Cables to a robot's tool hang in a moving loop beside the wrist, and this part holds the clip where the loop ends, against tugs of about 100 N. It mounts on the front face of a reducer case; from the reducer's axis on that face, two of the case's own M8 bolts are free to share at y = −79.4, z = ±15.8, and the clip's M8 stud, 10 mm long, belongs at y = −147, z = 35, with the clip behind and the stud pointing forward. A round nose of 136 mm diameter stands up from the face, and a turning flange of 200 mm diameter passes 33 mm in front of it; foam dust is everywhere, and the yearly need is 300.

Both interfaces lie in one plane, so a flat plate reaches from the bolts to the clip with no bend. I laser-cut it from 8 mm S235 and zinc plate it.

The stud decides the thickness: an M8 thread cut straight into 8 mm has six turns, and no nut is needed. Strength follows easily. A 100 N tug acts 68 mm from the bolts, 6.8 N m, on the 40 mm of width that the two holes leave, which makes 16 MPa.

The root is a straight edge at y = −70, 2 mm clear of the case's nose, and 58 mm wide round two 9 mm holes. From there the outline narrows and climbs to the clip. With the plate and 8 mm bolt heads on the face, 17 mm remain to the turning flange. Only the two case bolts have to be longer here.

CAD program (CadQuery, mm):

```python
"""Clip plate. x runs forward along the reducer's axis, and the case's front face lies at x = 165."""

import math
import cadquery as cq

CLEAR = {3: 3.4, 4: 4.5, 5: 5.5, 6: 6.6, 8: 9, 10: 11, 12: 13.5, 16: 17.5, 20: 22, 24: 26}


def polar(radius, angle):
    return radius * math.cos(math.radians(angle)), radius * math.sin(math.radians(angle))


def circle_of(pcd, count):
    """A bolt circle, straddling the plane's x."""
    return [polar(pcd / 2, 180 / count + 360 * k / count) for k in range(count)]


# The A6 reducer
THICK, PILOT, PCD, COUNT, SCREW = 15, 140, 162, 16, 8

HEAD_FRONT = 150
ANGLE_SHEET = 8
CLIP_PLATE_X, CLIP_PLATE_HALF = HEAD_FRONT + THICK, 29
CLIP_PLATE_BOLTS = circle_of(PCD, COUNT)[7:9]
HEAD_CLIP, HEAD_CLIP_D = (-147, 35), 8

(y, z), root = HEAD_CLIP, -PILOT / 2

# Rounded corners (y, z, radius)
corners = [
    (y + 19, CLIP_PLATE_HALF, 4),
    (y + 13, z + 14, 8),
    (y - 14, z + 14, 10),
    (y - 14, z - 12, 10),
    (root - 26, -CLIP_PLATE_HALF, 10),
]
edge = [(root, CLIP_PLATE_HALF), *[c[:2] for c in corners], (root, -CLIP_PLATE_HALF)]

carrier = (
    cq.Workplane("YZ", origin=(CLIP_PLATE_X, 0, 0))
    .polyline(edge)
    .close()
    .pushPoints(CLIP_PLATE_BOLTS)
    .circle(CLEAR[SCREW] / 2)
    .pushPoints([HEAD_CLIP])
    .circle(HEAD_CLIP_D / 2)
    .extrude(ANGLE_SHEET)
)

for u, v, radius in corners:
    middle = (CLIP_PLATE_X + ANGLE_SHEET / 2, u, v)
    carrier = carrier.edges(cq.selectors.NearestToPointSelector(middle)).fillet(radius)

result = carrier
```
